- Presses both ends of a toothed belt into the grooves of its anchor, in the belt drives of a benchtop liquid handler.
- Datum: the anchor's top face, 30 mm long (x, from its middle) and 12 mm wide (y, from its mounting face).
- The belt is 6 mm wide and lies at y = 5 to 11 mm, over the anchor's full length. Its back stands 0.04 mm above the top face.
- The anchor has M3 threads at x = ±5, y = 2.8 mm. They take button screws with heads up to 5.7 mm across.
- A wall rises at y = 0. A fixed beam passes at y = 13 mm.
- Belt load: 20 N of tension, plus 36 N when the motor stalls (230 N mm on a 6.37 mm pitch radius).
- Dry room air, 15 to 35 °C.
- 450 a year.

The screws can only stand beside the belt, so the cap has to reach over it from one side and stay stiff. It is laser-cut from 1.5 mm stainless 304 and tumbled, and needs no coating.

Suppose all 56 N of belt load tried to lift the teeth. The lever from the screws to the belt's middle is 5 mm, and the holes leave 23.6 mm of width: 56 x 5 / (23.6 x 1.5²/6) = 32 N/mm². That is far below the sheet's yield.

The cap is 30 mm long, so it covers every groove and both belt ends. Its width of 11.8 mm leaves 0.1 mm to the wall at y = 0 and 1.1 mm to the passing beam. The 3.2 mm holes end 0.4 mm short of the belt.

The holes stand at y = 3 mm for the sake of the screws' heads: at y = 2.8 mm, a 5.7 mm head reaches 0.05 mm past y = 0 and can hold the anchor off the wall. At 3 mm, 0.15 mm is left between heads and wall. The anchor's designer is asked to move its two threads by 0.2 mm, to y = 3 mm as well; the heads clear the wall only with both.

The underside stays flat. Tightened down, it squeezes the belt's back by the 0.04 mm that stands proud, which keeps the teeth in their grooves.

CAD program (OpenSCAD, mm):

```openscad
// Belt cap.

$fn = 96;

ANCHOR_L = 30;
ANCHOR_W = 12;
CAP_T = 1.5;
CAP_SCREWS = [-5, 5];
CAP_Y = 3;  // keeps the screws' 5.7 mm heads off the wall at y = 0; the anchor's threads must move there too
CORNER_R = 1;
eps = 0.01;

module rounded_rectangle(l, w, r) {
    offset(r = r)
        square([l - 2 * r, w - 2 * r], center = true);
}

// Through holes in a plate of thickness t.
module drill(points, d, t) {
    for (p = points)
        translate([p[0], p[1], -eps])
            cylinder(d = d, h = t + 2 * eps);
}

module cap() {
    difference() {
        translate([0, ANCHOR_W / 2, 0])
            linear_extrude(height = CAP_T)
                rounded_rectangle(ANCHOR_L, ANCHOR_W - 0.2, CORNER_R);
        drill([for (x = CAP_SCREWS) [x, CAP_Y]], 3.2, CAP_T);
    }
}

cap();
```
